Outer, fixed burr of a hand coffee mill. Heights are from its lower edge, where the grounds leave.

- Pressed into an iron pocket, 56 mm in bore and 6 mm deep, whose floor is at 19 mm. Below the pocket it hangs in a 58 mm hole in wood.
- Inside it turns a cone burr, clockwise from above: 25 degrees to the axis, radius 24 mm at height 0 and narrowing upward, with 40 slanted teeth. Five ribs at its top have their roots at radius 9.5 mm.
- That burr is normally set 1.25 mm below contact, which must give a gap of about 0.5 mm.
- Whole beans enter from above, through a throat of 21 mm radius, and must be cracked first.
- 3 N m in use, 10 N m in a jam; ten years of daily use, dry.
- 20,000 a year.

Cutting dozens of fine teeth in each ring would cost too much at 20,000 a year. The shell is pressed from steel powder with its teeth, sintered and hardened, and every tooth opens toward the outlet so that the core rod draws.

The hollow has the runner's 25-degree angle, with a radius of 24 + 1.25 × tan 25° = 24.58 mm at the outlet. The gap is then 0.53 mm at the normal setting. It has 42 teeth against the runner's 40, so they don't all cross at once. They fade to 0.35 mm deep at the outlet, where grain size is settled.

Above them the mouth has a radius of 18.4 mm, about 9 mm from the rib roots, so a bean can enter. Eight breaker notches there crack it.

The outside is ground to 56.05 mm, 0.05 mm tight, and true to the teeth's lands. A 0.7 mm chamfer leads it into the pocket.

CAD program (CadQuery, mm):

```python
"""Shell."""

from math import atan2, cos, degrees, hypot, radians, sin, tan
import cadquery as cq

THROAT_R = 21
POCKET_R = 28
RUNNER_R = 24
SKIRT_H = 2.5
BURR_ANGLE = 25
SHELL_H, SHELL_FIT, SHELL_EDGE, MOUTH_R, MOUTH_DRAFT = 19, 0.05, 0.7, 18.4, 2  # the fit is tight on the diameter
SHELL_TEETH = 42
TOOTH_TWIST = 10
TOOTH_FLANK = 28
BAND_H = 5
TOOTH_ROOTS, TOOTH_CRESTS = (0.35, 0.8, 1.8), (-0.25, -0.25, 0.7)  # back from the cone as pressed: at outlet, band and top
BREAKERS, BREAKER_LEAN, BREAKER_SLANT, ROOT_ROUND = 8, 6, 5, 1
BREAKER_VEE = [(0.7, 0), (-7, -1), (-7, 11)]  # in plan, from the throat: root, steep flank, back
PITCH = 1.25
SET_BACK = PITCH
SLOPE = tan(radians(BURR_ANGLE))
SHELL_R = RUNNER_R + SET_BACK * SLOPE


def polar(r, angle):
    return r * cos(radians(angle)), r * sin(radians(angle))


def turned(*points):
    """A solid of revolution about Z through (radius, height) points."""
    return cq.Workplane("XZ").polyline(points).close().revolve(360, (0, 0), (0, 1))


def crest_cone(r):
    """The cone that a burr is ground to, with radius r at the outlet."""
    return turned((0, -SKIRT_H), (r + SKIRT_H * SLOPE, -SKIRT_H), (r - SHELL_H * SLOPE, SHELL_H), (0, SHELL_H))


def toothed_cone(r, height, teeth, way):
    """A cone of saw teeth that fade toward the outlet. way: 1 for the shell's hollow, -1 for the runner; their steep flanks meet and shear downward."""
    sections = []
    for z, high, low in zip((0, BAND_H, height), TOOTH_CRESTS, TOOTH_ROOTS):
        crest = polar(r - z * SLOPE + way * high, way * TOOTH_TWIST * z / height)
        depth = way * (low - high)
        root = (crest[0] + depth, crest[1] + depth * tan(radians(TOOTH_FLANK)))
        corners = [
            polar(hypot(x, y), degrees(atan2(y, x)) + k * 360 / teeth)
            for k in range(teeth)
            for x, y in (crest, root)[::way]
        ]
        sections.append(cq.Wire.makePolygon([cq.Vector(x, y, z) for x, y in corners], close=True))
    return cq.Workplane(obj=cq.Solid.makeLoft(sections, True))


def shell_hollow():
    """The inside of the shell as pressed: fine teeth, the mouth, and breaker teeth whose flanks face downward."""
    run = cq.Vector(tan(radians(BREAKER_LEAN)), -tan(radians(BREAKER_SLANT)), -1)
    vee = cq.Face.makeFromWires(
        cq.Wire.makePolygon([cq.Vector(THROAT_R + x, y, SHELL_H) for x, y in BREAKER_VEE], close=True)
    )
    vee = vee.fillet2D(ROOT_ROUND, [max(vee.Vertices(), key=lambda v: v.X)])
    notch = cq.Solid.extrudeLinear(vee, run * SHELL_H)
    notches = (
        cq.Workplane("XY")
        .polarArray(0, 180 / BREAKERS, 360, BREAKERS)
        .eachpoint(lambda loc: notch.moved(loc))
    )
    mouth = cq.Solid.makeCone(MOUTH_R + SHELL_H * tan(radians(MOUTH_DRAFT)), MOUTH_R, SHELL_H)
    return toothed_cone(SHELL_R, SHELL_H, SHELL_TEETH, 1).union(cq.Workplane(obj=mouth)).union(notches)


shell = (
    cq.Workplane("XY")
    .circle(POCKET_R + SHELL_FIT / 2)
    .extrude(SHELL_H)
    .faces(">Z")
    .edges()
    .chamfer(SHELL_EDGE)
    .cut(shell_hollow())
    .cut(crest_cone(SHELL_R))
)

result = shell
```
